The suction frame of a glass loader shifts 50 mm along its arms, guided by pins in slots. Design the roller that runs on each pin end. The pin is hardened steel, 19.92 mm in diameter. The slot is 30.4 mm wide, in a bare 6 mm steel plate. Measured from the arm's middle, the frame's side is at 60 mm, the plate lies between 66.5 and 72.5 mm, and a retaining ring sits on the pin at 81.3 mm. Spacing rings bored 30.4 mm lie round the roller, between frame and plate. Welding may leave the plate up to 5 mm off its place. Each roller bears about 820 N, moves slowly and gets little grease. 1,000 a year.

Slow movement, little grease and steel on both sides call for a bearing metal, so the roller is solid phosphor bronze and needs no separate bush. On the pin, 820 N spread over 20 x 21 mm is only 2 MPa.

The tread is 30 mm in diameter, which leaves 0.4 mm in the slot: free to roll, with little rattle. It is 18 mm long although the plate is only 6 mm thick. That leaves 6.5 mm on the frame's side and 5.5 mm outside, so a plate 5 mm out of place still runs on the full tread.

A flange of 42 mm, 3 mm thick, closes the outer end. It is wider than the slot, so the plate can't work its way off toward the retaining ring. The overall length of 21 mm leaves 0.3 mm before that ring.

The roller is turned from bar, with tread and 20 mm bore finished in one chucking to keep them concentric.

CAD program (OpenSCAD, mm):

```openscad
// Guide roller. Its plain end, z = 0, lies at the frame's side, 60 mm from the arm's middle; z points outward, to the flange.

$fn = 96;

GUIDE_PIN = 20;
GUIDE_D = 30;
GUIDE_LENGTH = 21;
GUIDE_FLANGE = 42;
GUIDE_PROFILE = [
    [GUIDE_D - 1, 0],
    [GUIDE_D, 0.5],
    [GUIDE_D, GUIDE_LENGTH - 3],
    [GUIDE_FLANGE, GUIDE_LENGTH - 3],
    [GUIDE_FLANGE, GUIDE_LENGTH - 0.5],
    [GUIDE_FLANGE - 1, GUIDE_LENGTH]
];

module piece(profile, bore) {
    rotate_extrude()
        polygon([
            [bore / 2, profile[0][1]],
            for (p = profile) [p[0] / 2, p[1]],
            [bore / 2, profile[len(profile) - 1][1]]
        ]);
}

piece(GUIDE_PROFILE, GUIDE_PIN);
```
